Tin capsules, up to 6 mm across and 12 long, fall from a 7.5 mm well in a turning plate into a gas lock. This part guides them across the joint between tray and lock block, and stops helium leaking out there.

Heights run up from the floor of a pocket in the top of the lock's sleeve, a 27 mm cylinder that lies level:
- 0 to 2 mm: sleeve pocket, 13.2 bore, with an 8.4 hole in its floor. The part must also stop the sleeve turning.
- 2 to 5.5: lock block, 13 bore.
- 5.5 to 9.5: tray, 10.5 hole. The tray must sit flat on the block.
- Above 9.5: the well plate sweeps past, 0.1 mm clear at the least.

Clean helium, slight pressure. 60 a year.

A capsule must not catch on any edge, so the bore tapers from 8.6 mm at the top, wider than the well, to 8.0 mm at the foot, narrower than the 8.4 mm hole below.

It is turned from stainless 303 and passivated, clean for helium and hard enough for tin capsules. The 12.96 mm body fits the block and its foot stands 2 mm deep in the sleeve's pocket, which keys the sleeve. The 10.46 mm spigot passes through the tray, whose underside traps the shoulder, so no screw is needed.

The body is 5.45 mm high, 0.05 short of the tray, so it can't hold the tray off the block. The whole is 9.4 mm long and ends 0.1 mm below the tray's floor.

A groove with an 11.4 mm root starts 2.8 mm up, above the sleeve. In the 13 mm bore it leaves 0.8 mm for a 1 mm O-ring, 20% squeeze.

CAD program (build123d, mm):

```python
"""Chute."""

from build123d import *

SLIP = 0.04  # off the shaft, for running and locating fits
FLOOR_T = 4
CHUTE_D, CHUTE_H, CHUTE_SPIGOT_D, CHUTE_TOP, CHUTE_THROAT = 13, 5.5, 10.5, 8.6, 8
CHUTE_GROOVE_D = 11.4
CHUTE_GROOVE_Z = 2.8
CHUTE_GROOVE_W = 1.3
CHUTE_BODY, CHUTE_L = CHUTE_H - 0.05, CHUTE_H + FLOOR_T - 0.1  # it neither holds the tray off the block nor stands above the floor
CHUTE_OUT = [(CHUTE_D - SLIP - 0.6, 0), (CHUTE_D - SLIP, 0.3), (CHUTE_D - SLIP, CHUTE_BODY), (CHUTE_SPIGOT_D - SLIP, CHUTE_BODY),
             (CHUTE_SPIGOT_D - SLIP, CHUTE_L - 0.3), (CHUTE_SPIGOT_D - SLIP - 0.6, CHUTE_L)]
CHUTE_IN = [(CHUTE_THROAT, 0), (CHUTE_TOP, CHUTE_L)]


def section(outside, inside=None, fillets=()):
    """Half section of a turned piece, between two contours or one and the axis."""
    inside = inside or [(0, outside[0][1]), (0, outside[-1][1])]
    points = list(dict.fromkeys((d / 2, z) for d, z in [*outside, *reversed(inside)]))
    with BuildSketch(Plane.XZ) as sketch:
        with BuildLine():
            Polyline(*points, close=True)
        make_face()
        for (d, z), radius in fillets:
            fillet(sketch.vertices().sort_by_distance((d / 2, z, 0))[0], radius)
    return sketch.sketch


def groove(root_d, outer_d, z, width):
    revolve(section([(outer_d + 1, z), (outer_d + 1, z + width)], [(root_d, z), (root_d, z + width)]), Axis.Z, mode=Mode.SUBTRACT)


with BuildPart() as part:
    revolve(section(CHUTE_OUT, CHUTE_IN), Axis.Z)
    groove(CHUTE_GROOVE_D, CHUTE_D, CHUTE_GROOVE_Z, CHUTE_GROOVE_W)

result = part.part
```
